Each end of a steel conveyor roller needs a part that holds a sealed ball bearing, 35 mm outside and 10 mm wide, in a tube of 63.5 mm outside and 60.3 ±0.15 mm bore, which is not machined. With the tube's end as zero and outward positive, the bearing lies from -11 to -1 mm, a stationary dust cap 34.4 mm across lies from 0.5 to 5.5 mm, and the arm's face is at 11.1 mm. The part turns at 600 rpm under 143 N, passes the belt's side thrust to the bearing's outer ring, and must keep its grip from -5 to 40 °C in dry dust; 6,000 are made a year.

The tube's bore varies by 0.3 mm, which a plain press fit in a stiff material could not absorb. Moulded PA6-GF30 with 24 crush ribs can. The skirt is 60.5 mm across at its root and the ribs reach 61.0 mm, so they still bite in the largest bore. The skirt is 16 mm long, with a tapered lead-in.

The bearing's pocket is 34.75 mm, a 0.25 mm press. It is straight for its inner 3 mm and drafted beyond, and stays tight up to its mouth. A 2.5 mm wide shoulder behind the outer ring takes the side thrust.

Between hub and skirt the part is cored out from the inside, leaving twelve thin ribs, so the walls stay near 2.5 mm and shrink evenly.

The rim is 63.2 mm across, just under the tube, and seats on its end. Its mouth, 35.6 mm wide, leaves 0.6 mm round the dust cap. Everything draws straight, with 0.55° of draft on the skirt.

The model, in build123d:

```python
"""Bearing housing."""

from math import degrees, radians, tan
from build123d import *

INCH = 25.4
DRAFT_IN = 3
ROOT_R = 0.8
TUBE_D = 2.5 * INCH
TUBE_WALL = 1.6
TUBE_BORE = TUBE_D - 2 * TUBE_WALL
RIM_R, RIM_T, RIM_LAND, RIM_TAPER = 31.6, 5.5, 1, 30
BEARING_D = 35
BEARING_W = 10
BEARING_Z = -11
SKIRT_D = TUBE_BORE + 0.2
POCKET_D = BEARING_D - 0.25
SEAT_LAND = 3  # the bearing's pocket is straight this far, and drafted beyond
CRUSH_D, CRUSH_R, CRUSH_RIBS = TUBE_BORE + 0.7, 1, 24  # crush ribs take up the scatter of the tube's bore
SKIRT_L, SKIRT_LEAD, DRAFT_PLASTIC = 16, 2.5, 0.55
SHELL, HUB_WALL, HOUSING_RIBS, RIB_T, MOUTH_R = 2.5, 2.7, 12, 1.1, 17.8
BEARING_TOP = BEARING_Z + BEARING_W


def slope(angle):
    return tan(radians(angle))


def outline(*points, plane=Plane.XZ):
    """A face through points (u, v) or (u, v, fillet); on XZ it is a half section for revolving."""
    with BuildSketch() as sketch:
        Polygon(*[c[:2] for c in points], align=None)
        for u, v, radius in (c for c in points if len(c) == 3):
            fillet(sketch.vertices().sort_by_distance((u, v, 0))[0], radius)
    return plane * sketch.sketch


def sector(inner, outer, middle, half, corner=0.9):
    """Part of a ring with rounded corners, half degrees to each side of the angle middle."""
    with BuildSketch() as sketch:
        with BuildLine():
            arcs = [CenterArc((0, 0), r, middle - half, 2 * half) for r in (inner, outer)]
            for end in (0, 1):
                Line(arcs[0] @ end, arcs[1] @ end)
        make_face()
        fillet(sketch.vertices(), corner)
    return sketch.sketch


def rib(plan, neutral, bottom, top, angle=DRAFT_IN):
    """A drafted rib or core from z = bottom, its root, to z = top, with the size of its plan at z = neutral."""
    with BuildPart() as part:
        extrude(Pos(0, 0, bottom) * plan, top - bottom, dir=(0, 0, 1))
        sides = part.faces() - part.faces().filter_by(Plane.XY)
        draft(sides, Plane.XY.offset(neutral), angle if top > bottom else -angle)
    return part.part


skirt, pocket, hub, lean = SKIRT_D / 2, POCKET_D / 2, BEARING_D / 2 + HUB_WALL, slope(DRAFT_PLASTIC)
web, bottom, grip, taper = RIM_T - SHELL, BEARING_Z - SHELL, SKIRT_L - SKIRT_LEAD, (BEARING_W - SEAT_LAND) * lean
with BuildPart() as crush:
    revolve(outline((0, 0), (CRUSH_R, 0), (CRUSH_R - (grip - SKIRT_LEAD) * lean, SKIRT_LEAD - grip), (CRUSH_R / 2, -grip), (0, -grip)))
with BuildPart() as housing:
    revolve(outline(
        (skirt, 0), (RIM_R, 0), (RIM_R - lean * RIM_LAND, RIM_LAND), (RIM_R - (RIM_T - RIM_LAND) * slope(RIM_TAPER), RIM_T, 1.5),
        # Mouth, bearing pocket, shoulder, hub, and the skirt with its lead-in
        (MOUTH_R + 0.1, RIM_T, 0.5), (MOUTH_R, BEARING_TOP + 1), (pocket + taper, BEARING_TOP), (pocket, BEARING_Z + SEAT_LAND), (pocket, BEARING_Z, 0.2),
        (pocket - 2.5, BEARING_Z), (pocket - 2.6, bottom), (hub - 0.4, bottom, 1.5), (hub - 0.2, BEARING_Z, ROOT_R),
        (skirt - SHELL + 0.2, BEARING_Z, ROOT_R), (skirt - SHELL + 0.3, -SKIRT_L), (skirt - 0.7, -SKIRT_L, 0.5), (skirt - grip * lean, -grip)))
    with PolarLocations(CRUSH_D / 2 - CRUSH_R, CRUSH_RIBS, 180 / CRUSH_RIBS):
        add(crush.part)
    # Cored out between hub and skirt, leaving ribs
    cell = sector(hub, skirt - SHELL, 0, 180 / HOUSING_RIBS - degrees(RIB_T / 2 / hub), 1.2)
    with PolarLocations(0, HOUSING_RIBS):
        add(rib(cell, BEARING_Z, bottom, web, DRAFT_PLASTIC), mode=Mode.SUBTRACT)
    fillet(housing.edges().filter_by_position(Axis.Z, web - 0.01, web + 0.01), ROOT_R)

result = housing.part
```
